The frame of a brick clamp hangs under a square of head rails, and four identical supports join the two. Datum is the top of the frame's main beams, which are 40 mm wide with 6 mm corner radii. The rails' underside is 109.1 mm above; they are 50 mm wide, also with 6 mm corner radii, so 38 mm of it is flat. The supports stand at the corners of a 570 × 540 mm rectangle.

Together they carry up to 250 kg, with its centre up to 0.3 m below the datum and 0.14 m off the middle of the 540 mm side. It is stopped at 0.8 g, on the way down or sideways. Everything is steel and joined for good. One support also holds a clip for a 10 mm air hose, by an M6 screw about 75 mm above the datum; make all four alike. Paint and brick dust. 1,200 a year.

A stop on the way down pulls with 250 × 9.81 × 1.8 = 4,400 N, and the two posts nearer the load take 1,680 N each. A sideways stop bends each post with 490 N and 53 N m at most. A square tube of 36 × 36 × 3 mm has a modulus of 3.7 cm³, so that is 14 MPa. Tilting adds some 650 N, so the pull comes to about 6 MPa. Strength is ample, and the size comes from the joint: 36 mm stands within the beam's 40 mm width, and its edges lie over the beam's rounded corners, which give the weld a groove.

S235 tube is sawn square to 109.1 mm and welded at both ends. That would seal it, and hot air would blow through the last of the weld. The clip's M6 thread goes through one wall and lets it out, so one hole does both jobs. It sits 20 mm above the post's middle.

The model, in CadQuery:

```python
"""Head post, laid along X about its middle: +X is up, and the beams' top is at x = -54.6."""

import cadquery as cq

HEAD_T = 15.88
FRAME_TUBE_H = 50
POST_TUBE_W, POST_TUBE_H, POST_TUBE_WALL, POST_TUBE_R = 36, 36, 3, 5
FRAME_Z = -200
POST_LONG = -HEAD_T - FRAME_Z - 1.5 * FRAME_TUBE_H
POST_CLIP_X, POST_CLIP_D = 20, 6  # it is the vent too


def box_section(w, h, r):
    """A solid bar with rounded corners, along X about its middle."""
    return cq.Workplane("YZ").rect(w, h).extrude(POST_LONG / 2, both=True).edges("|X").fillet(r)


bore = box_section(
    POST_TUBE_W - 2 * POST_TUBE_WALL,
    POST_TUBE_H - 2 * POST_TUBE_WALL,
    POST_TUBE_R - POST_TUBE_WALL,
)
post_clip = (
    cq.Workplane("XY", origin=(POST_CLIP_X, 0, -POST_TUBE_H / 2))
    .circle(POST_CLIP_D / 2)
    .extrude(POST_TUBE_WALL)
)

result = box_section(POST_TUBE_W, POST_TUBE_H, POST_TUBE_R).cut(bore).cut(post_clip)
```
